A robot's scissor lift ends in two fixed pivots under its top plate, one on each side, and each needs a block to hold its pin. The pin's axis lies 30 mm below the plate's underside and runs across the robot; its seat is 12.04 mm in diameter and is pressed 20 mm into the block from the outer side until an 18 mm collar meets the face, and the link turns on it 7 mm outside that face. Each pivot takes up to 200 N downward with an off-centre tote, and about 35 N fore and aft when the robot brakes; the plate is 6 mm thick with a deck lying on it, and 2,000 blocks are needed yearly.

The load is small: 200 N at 7 mm is 1.4 N m. What matters is that the pin stays square and that the block can't turn under the plate.

A plain milled block of 6061-T6 does that, 30 x 40 mm at the top and 43 mm high. The bore is reamed right through the 40 mm. The pin uses half of it, and a worn pin can be pushed out from behind. Round the pin there is 9 mm of metal at each side and 7 mm below.

Two M5 threads in the top face lie on a diagonal, 16 mm apart along the robot and 24 mm across, so two screws resist turning both ways. They are 11 mm deep and end well above the pin. The lower corners are rounded to 8 mm.

The part in CadQuery (millimetres):

```python
"""Upper pivot block. Hangs under the top plate; the pin leaves toward +Y at Z = 0."""

import cadquery as cq

PITCH = 0.8  # ISO 261
LEAD_IN = 0.5
PIN_D = 12
UPPER_DROP = 30
BEAM_T = 30
UPPER_BLOCK_W, UPPER_BLOCK_SCREWS = 40, ((-8, 8), (8, 32))

pivot = (
    cq.Workplane("XY", origin=(0, 0, -13))
    .box(BEAM_T, UPPER_BLOCK_W, UPPER_DROP + 13, centered=(True, False, False))
)

# Reamed or bored holes with a lead-in.
pivot = (
    pivot.faces(">Y").workplane(origin=(0, UPPER_BLOCK_W, 0))
    .hole(PIN_D)
    .faces(">Y").edges("%CIRCLE").chamfer(LEAD_IN)
)
pivot = pivot.edges("|Y and <Z").fillet(8)

# Blind threads; the core hole runs three pitches further.
pivot = (
    pivot.copyWorkplane(cq.Workplane("XY", origin=(0, 0, UPPER_DROP)))
    .pushPoints(UPPER_BLOCK_SCREWS)
    .cboreHole(5 - PITCH, 5, 11, 11 + 3 * PITCH)
)

result = pivot
```
